On a bench-top anaerobic glove box, this part joins a sleeve gas-tight to the outside of an 8 mm pane, round an oval arm opening 196 x 216 mm whose lower half is a half circle about the datum. The pane brings a gasket squeezed to 2 mm, six 4.5 mm holes at (±45, -107), (±116, 0) and (±58, 116) mm, and a hole at (0, -117) mm through which the sleeve is emptied; the sleeve itself needs a parallel oval of 210 x 230 mm with two O-ring grooves, 5 mm wide and 2 mm deep. A closing bar, 186 mm long and 40 mm wide with a 22 mm flat underneath, passes through upright, turns 90 degrees anticlockwise seen from the room, and must then rest 8 mm above the pane while it pulls inward with 68 N; 200 rings a year are needed, wiped with water, detergent or dilute peroxide.

The ring is a sleeve collar, a gas joint and a catch for the bar in one piece. I mill it from acetal plate, because the bar slides on acetal without grease and the plate takes threads directly.

- **Collar:** it stands 26 mm above the flange with a 7 mm wall, which leaves 5 mm under the O-ring grooves. The rim is chamfered 1 mm so it doesn't cut the sleeve.
- **Flange:** 248 x 268 x 14 mm. The six M4 threads stop 10.5 mm deep, so no screw hole leads gas out.
- **Ledges:** two, 6 mm thick, which with the 2 mm gasket puts their tops 8 mm above the pane. They reach in to 84 mm from the centre, so each end of the bar bears on 9 mm. With 34 N an end on a 22 mm width, bending is 34 x 9.5 / (22 x 6² / 6) = 2.4 MPa. Each runs further on the side from which the bar arrives.
- **Air groove:** 5 mm wide and 3 mm deep, from the pane's suction hole into the bore.

CAD program (FreeCAD, mm):

```python
"""Port ring."""

import math

import FreeCAD as App
import Part
from FreeCAD import Vector

SIDES = -1, 1
M4 = 4
CHANNEL_W = 5
CHANNEL_DEEP = 3
OVAL_SIDE, OVAL_TOP = 30, 40  # centres of the flank and crown arcs
RING_R, COLLAR_R, BORE_R, LEDGE_R = 124, 105, 98, 84
RING_H, RING_FLANGE, LEDGE_H, LEDGE_SPAN = 40, 14, 6, (-26, 64)
SLEEVE_GROOVES, GROOVE_W, GROOVE_DEEP = (21, 31), 5, 2  # for the sleeve's O-rings
RING_SCREWS = [(s * x, y) for s in SIDES for x, y in ((45, -107), (116, 0), (58, 116))]
RIM_BREAK = 1
RING_TAP, SUCTION = 10.5, (0, -117)


def oval(r, height, z=0):
    """The ports' outline: a half circle under three arcs."""
    centre = Vector(-OVAL_SIDE, 0, 0)
    along = Vector(OVAL_SIDE, OVAL_TOP, 0).normalize()
    flank = centre + along * (r + OVAL_SIDE)
    middle = centre + (along + Vector(1, 0, 0)).normalize() * (r + OVAL_SIDE)
    crown = OVAL_TOP + (flank - Vector(0, OVAL_TOP, 0)).Length
    left_flank = Vector(-flank.x, flank.y, 0)
    left_middle = Vector(-middle.x, middle.y, 0)
    arcs = [
        Part.Arc(Vector(-r, 0, 0), Vector(0, -r, 0), Vector(r, 0, 0)),
        Part.Arc(Vector(r, 0, 0), middle, flank),
        Part.Arc(flank, Vector(0, crown, 0), left_flank),
        Part.Arc(left_flank, left_middle, Vector(-r, 0, 0)),
    ]
    outline = Part.Face(Part.Wire([arc.toShape() for arc in arcs]))
    return outline.translated(Vector(0, 0, z)).extrude(Vector(0, 0, height))


ring = oval(COLLAR_R, RING_H)
for z in SLEEVE_GROOVES:
    groove = oval(RING_R, GROOVE_W, z).cut(oval(COLLAR_R - GROOVE_DEEP, GROOVE_W, z))
    ring = ring.cut(groove)
ring = ring.fuse(oval(RING_R, RING_FLANGE)).removeSplitter()
ring = ring.cut(oval(BORE_R, RING_H, LEDGE_H))
rim = [e for e in ring.Edges if e.BoundBox.ZMin > RING_H - 0.01]
ring = ring.makeChamfer(RIM_BREAK, rim)

# leaves a ledge for each end of the bar
throat = oval(BORE_R, LEDGE_H)
span = LEDGE_SPAN[1] - LEDGE_SPAN[0]
for s in SIDES:
    corner = Vector(s * BORE_R - BORE_R / 2, -s * sum(LEDGE_SPAN) / 2 - span / 2, 0)
    throat = throat.cut(Part.makeBox(BORE_R, span, LEDGE_H, corner))
throat = throat.fuse(oval(LEDGE_R, LEDGE_H)).removeSplitter()
# the upright edges where the ledges' ends meet the bore
ends = [
    e
    for e in throat.Edges
    if abs(e.CenterOfMass.z - LEDGE_H / 2) < 0.01
    and abs(e.CenterOfMass.y) < LEDGE_SPAN[1] + 1
    and math.hypot(e.CenterOfMass.x, e.CenterOfMass.y) > BORE_R - 1
]
throat = throat.makeFillet(6.5, ends)
ring = ring.cut(throat)

# the channel opens into the throat
channel = Part.makeBox(
    CHANNEL_W, 2 * 12, CHANNEL_DEEP, Vector(SUCTION[0] - CHANNEL_W / 2, SUCTION[1], 0)
)
channel_end = Part.makeCylinder(CHANNEL_W / 2, CHANNEL_DEEP, Vector(*SUCTION, 0))
ring = ring.cut(channel.fuse(channel_end).removeSplitter())

for x, y in RING_SCREWS:
    ring = ring.cut(Part.makeCylinder(M4 / 2, RING_TAP, Vector(x, y, 0)))

result = ring.removeSplitter()
Part.show(result)
```
